- A housing between a gripper's mounting plates and its body. It covers the motor and passes the gripper's load to the robot.
- Datum: tool axis, z from the robot's flange, x along the jaws' opening.
- Below: a flat printed bracket at z = 15, with a steel spacer 7 mm across round each screw. Above: a floor plate at z = 35. Four M4 screws run through all three on a 58 mm circle, at 75°, 105°, 255° and 285°.
- Motor: 22 mm across, along x at z = 26.6, from x = 5 back to −50, with a 1 mm chamfer round its tail. It is fixed to the gripper's body and must not touch here. Nor must its gear, 24 mm across from x = 10 to 14 with a 15 mm hub on to x = 19.5, or the body's lug that holds it, 30 mm wide from x = 5 to 8 and down to z = 20.6. Both plates leave room for them.
- Driver block: 32 × 6 × 16 mm, glued upright with its back at y = 21.5, from x = −12 to 20.
- A 3 mm lead enters at 135°, z = 23, through a grommet for a 6 mm hole.
- Load: 5 kg held 250 mm from the flange, 12 N m.
- Two a year.

The load goes through as a clamp: four screws squeeze this piece between the floor plate and the bracket's four steel spacers. I leave it solid where they pass, beyond y = ±21.5, and hollow only the strip between. Those solid parts also offer the flat wall that the driver is glued to.

The motor's tail lies 50 mm from the axis, further out than a 75 mm round body can hide. A bigger circle would stick out all round, so I add a lobe on one side only, 29 mm wide and reaching to x = −54.5. It leaves 1 mm beside the motor and 2 mm behind it, but only 0.46 mm at the chamfered corners of its tail. The play in the screw holes could use that up, so this piece is set flush with the floor plate, which has the same outline, before the screws are tightened. That also guards the driver, which the body's lug passes with only 0.5 mm to spare; the driver is pressed home on a thin film of glue. The wall round the room is 2.5 mm.

Milled from 6061-T6 plate, the shape has the same outline from bottom to top, so one set-up cuts outside, room and screw holes. Inner corners have radii of about 5 to 6 mm for a normal cutter. The lead's hole is drilled afterwards in a jig.

CAD program (build123d, mm):

```python
"""Gripper base. A ring round the motor and its driver, solid under the four screws."""

import math
from types import SimpleNamespace as Sizes
from build123d import *

CLEAR = {2: 2.4, 2.5: 2.9, 3: 3.4, 4: 4.5, 5: 5.5, 6: 6.6, 8: 9}
GROMMETS = {"Lead grommet": (6, 4.4, 7), "Box grommet": (22, 16, 4), "Deck grommet": (28, 22, 6)}  # hole, bore and length
WORM = Sizes(module=1.25, d=14.5, tip=16.8, ends=(-6, 5.5, 11), hub=11.4, pin=(2.5, 12, 8.2), teeth=24, width=12, shaft=8, z=49)
WHEEL_AXIS = WORM.z + (WORM.d + WORM.module * WORM.teeth) / 2
GRIP = Sizes(d=75, coupling=11, bracket=15, base=39, floor=4, wall=2.5, shelf=58.5, top=99, half=43, width=30, slot=20.4, circle=58, crank=(27, WHEEL_AXIS), inner=(11, WHEEL_AXIS + 10),
             link=100, elbow=(25, 22), bar=12, cheek=4, carrier=8, pin=4, open=42.5, shut=-2, pose=39, pad=8.3)  # shut, each pad is squeezed by 0.8
GRIP_MOTOR = Sizes(d=22, length=32 + 19 + 4, face=5, pilot=10, circle=17, shaft=6, out=14.5, lug=3, lead=(9, -9, -42))  # gearhead, flat motor and encoder
GRIP_DRIVER = Sizes(x=(-12, 20), y=(15.5, 21.5), z=(17, 33))  # on the wall beside the motor
DOWN = (Align.CENTER, Align.CENTER, Align.MAX)


def sin(degrees):
    return math.sin(math.radians(degrees))


def cos(degrees):
    return math.cos(math.radians(degrees))


def turn(point, degrees):
    """A point of the plane, turned about the origin."""
    return point[0] * cos(degrees) - point[1] * sin(degrees), point[0] * sin(degrees) + point[1] * cos(degrees)


def around(circle, z, angles, flip=False):
    """Places on a bolt circle; angles may be a count."""
    angles = [(k + 0.5) * 360 / angles for k in range(angles)] if isinstance(angles, int) else angles
    return [Pos(*turn((circle / 2, 0), a), z) * Rot(180 * flip, 0, 0) for a in angles]


def drill(places, d, depth):
    with Locations(*places):
        Cylinder(d / 2, depth, align=DOWN, mode=Mode.SUBTRACT)


BASE_ANGLES = (75, 105, 255, 285)


def base_outline(inset=0):
    """The round base and the lobe that houses the motor's tail, under one finger."""
    reach, half = GRIP_MOTOR.length - GRIP_MOTOR.face + 2 + GRIP.wall - inset, GRIP_MOTOR.d / 2 + 1 + GRIP.wall - inset
    with BuildSketch(mode=Mode.PRIVATE) as sketch:
        Circle(GRIP.d / 2 - inset)
        RectangleRounded(reach, 2 * half, 7.7 - inset, align=(Align.MAX, Align.CENTER))
        fillet([v for v in sketch.vertices() if -GRIP.d / 2 < v.X < 0], 6 + inset)
    return sketch.sketch


GRIP_LEAD = Rot(0, 0, 135) * Pos(GRIP.d / 2, 0, GRIP.bracket + 8) * Rot(0, 90, 0)

low, top, wall = GRIP.bracket, GRIP.base - GRIP.floor, GRIP_DRIVER.y[1]
with BuildPart() as part:
    with BuildSketch(Plane.XY.offset(low)):
        add(base_outline())
    extrude(amount=top - low)
    with BuildSketch(Plane.XY.offset(low)) as room:
        add(base_outline(GRIP.wall))
        Rectangle(2 * GRIP.d, 2 * wall, mode=Mode.INTERSECT)
        fillet(room.vertices().filter_by(lambda v: abs(v.Y) > wall - 0.01), 6)
    extrude(amount=top - low, mode=Mode.SUBTRACT)
    drill(around(GRIP.circle, top, BASE_ANGLES), CLEAR[4], top - low)
    drill([GRIP_LEAD], GROMMETS["Lead grommet"][0], 16)

result = part.part
```
